- Hold a barcode reader above an opening in a dark box, and keep room light out of the box.
- Datum: centre of the opening, on the upper face of the box's 6 mm top plate.
- The opening is 22 x 42 mm with 7 mm corners. Two M3 threads in the plate lie at opposite corners: x 11, y 31 and x -11, y -31.
- Reader: body 44 x 52 mm, with a flat face down. Two ears 3 mm thick have M3 clearance holes at x 0, y ±32.
- It reads best at about 70 mm. The label lies 27 mm of light path below the top plate's upper face.
- Foam 3 mm thick is available for both joints and should be squeezed by about a third.
- A casting stands 33 mm away on the -x side.
- The reader weighs 120 g; no other load.
- 200 needed a year.

The light path sets the height: 42 mm of hood and the 27 mm below it put the reader 69 mm from the label. The hood is milled from black acetal, which is opaque without a coating and takes threads for a 120 g reader.

The shaft repeats the opening, 22 x 42 mm with 7 mm corners. Round it, at top and bottom, lies a seat 30 x 50 mm and 2 mm deep. Foam of 3 mm is squeezed to 2 mm there, while the hard faces outside the seat set the height.

The outline, 36 x 74 mm, leaves room beyond the seats for four screws. Two, at opposite corners, hold the hood down. Their heads sit at the bottom of deep 6.5 mm bores, on 5 mm of material, so ordinary 10 mm screws reach the plate. Two M3 threads 8 mm deep in the top take the reader's ears.

CAD program (build123d, mm):

```python
"""Reader hood. The origin is on its upper face, 42 above the top plate."""

from build123d import *

SIDES = (-1, 1)
CUT = Mode.SUBTRACT
PITCH = {3: 0.5, 4: 0.7, 5: 0.8, 6: 1, 10: 1.5}
CLEARANCE = {3: 3.4, 4: 4.5, 6: 6.6}


def span(size, middle=0):
    return middle - size / 2, middle + size / 2


HOOD = (36, 74)
HOOD_H = 42
HOOD_BORE = (22, 42)
HOOD_SEAL = (30, 50)
FOAM_SEAT = 2
READER_SCREWS = [Pos(0, s * 32, 3) for s in SIDES]
HOOD_SCREWS = [Pos(s * 11, s * 31, 5 - HOOD_H) for s in SIDES]


def block(x, y, z, radius=0, mode=Mode.ADD):
    """A box between pairs of coordinates, with its upright edges rounded."""
    box = Solid.make_box(*(abs(b - a) for a, b in (x, y, z)), Plane((min(x), min(y), min(z))))
    add(box.fillet(radius, box.edges().filter_by(Axis.Z)) if radius else box, mode=mode)


def rod(d, start, end, places=((0, 0),), mode=Mode.ADD):
    """A cylinder along the z of each place."""
    with Locations(*places), Locations((0, 0, (start + end) / 2)):
        Cylinder(d / 2, abs(end - start), mode=mode)


def clear(places, m, grip, sunk=False):
    """Clearance holes under screw heads, countersunk for ISO 10642 if sunk."""
    rod(CLEARANCE[m], 0, -grip, places, CUT)
    if sunk:
        with Locations(*places):
            Cone(0, 1.15 * m, 1.15 * m, align=(Align.CENTER, Align.CENTER, Align.MAX), mode=CUT)


def tapped(places, m, grip, depth):
    """Threads that start grip below the screw heads, with the tap drill's run-out."""
    rod(m, -grip, -grip - depth, places, CUT)
    rod(m - PITCH[m], -grip, -grip - depth - 2 * PITCH[m], places, CUT)


def counterbored(places, grip, depth=30):
    clear(places, 3, grip)
    rod(6.5, 0, depth, places, CUT)


with BuildPart() as hood:
    block(*map(span, HOOD), (-HOOD_H, 0), 4)
    block(*map(span, HOOD_BORE), (-HOOD_H, 0), 7, CUT)
    for z in (0, -HOOD_H):
        block(*map(span, HOOD_SEAL), span(2 * FOAM_SEAT, z), 7, CUT)
    tapped(READER_SCREWS, 3, 3, 8)
    counterbored(HOOD_SCREWS, 5, HOOD_H)

result = hood.part
```
